Four solar branch cables feed one trunk cable, and this piece makes the permanent joint between their conductors inside a sealed moulding.

- Conductors: five, each 4 mm² of fine tinned copper strands, about 2.5 mm across. Four arrive from one end, side by side, and one from the other.
- Current: 7.5 A in each of the four, 30 A in the one.
- Room: 10 mm along the cables, 15 mm across, 8 mm high.
- Copper may reach 105 °C; the joint can never be retightened.
- Molten plastic is injected round it afterwards.
- 200,000 are needed a year.

A joint that can't be retightened should have no seam and no screw, so I start from seamless soft copper tube, sawn to 7 mm, deburred and tinned. The five cores overlap inside it for its whole length, with the trunk's in the middle, and a closed six-sided die crimps it.

The die leaves a window of 5.5 × 3.3 mm. That is 18 mm² for five cores of 4 mm², so the strands are pressed to 90% of their nominal section and are close to solid.

Outside, the sleeve is 6 mm high and about 10.3 mm wide over its rounded corners, well inside the room. The walls above and below the strands are 1.35 mm thick over a span of only 5.5 mm, which keeps them from bowing away. The copper round the window has a section of about 36 mm², so at 30 A the sleeve itself adds very little heat.

The model, in build123d:

```python
"""Splice sleeve. A seamless tube, crimped on five overlapping cores in a closed six-sided die."""

import math
from build123d import *

SPLICE_X = 17.5
SPLICE_L = 7
SPLICE_W = 10.9
SPLICE_H = 6
BUNDLE_W, BUNDLE_H = 5.5, 3.3  # five cores pressed solid, to 90% of their section


def splice_section():
    top = SPLICE_W / 2 - SPLICE_H / 2 * math.tan(math.radians(30))
    with BuildSketch(Plane.YZ.offset(SPLICE_X)) as section:
        Polygon((SPLICE_W / 2, 0), (top, SPLICE_H / 2), (-top, SPLICE_H / 2), (-SPLICE_W / 2, 0), align=None)
        mirror(about=Plane.XZ)
        fillet(section.vertices(), 2)
    return section.sketch


def bundle_section(x, lane=None):
    """The pressed strands in the splice: all, or those of one core."""
    with BuildSketch(Plane.YZ.offset(x)) as section:
        RectangleRounded(BUNDLE_W, BUNDLE_H, 0.5)
        if lane is not None:
            with Locations((lane * BUNDLE_W / 5, 0)):
                Rectangle(BUNDLE_W / 5, 2 * BUNDLE_H, mode=Mode.INTERSECT)
    return section.sketch


with BuildPart() as sleeve:
    extrude(splice_section(), SPLICE_L)
    extrude(bundle_section(SPLICE_X), SPLICE_L, mode=Mode.SUBTRACT)

result = sleeve.part
```
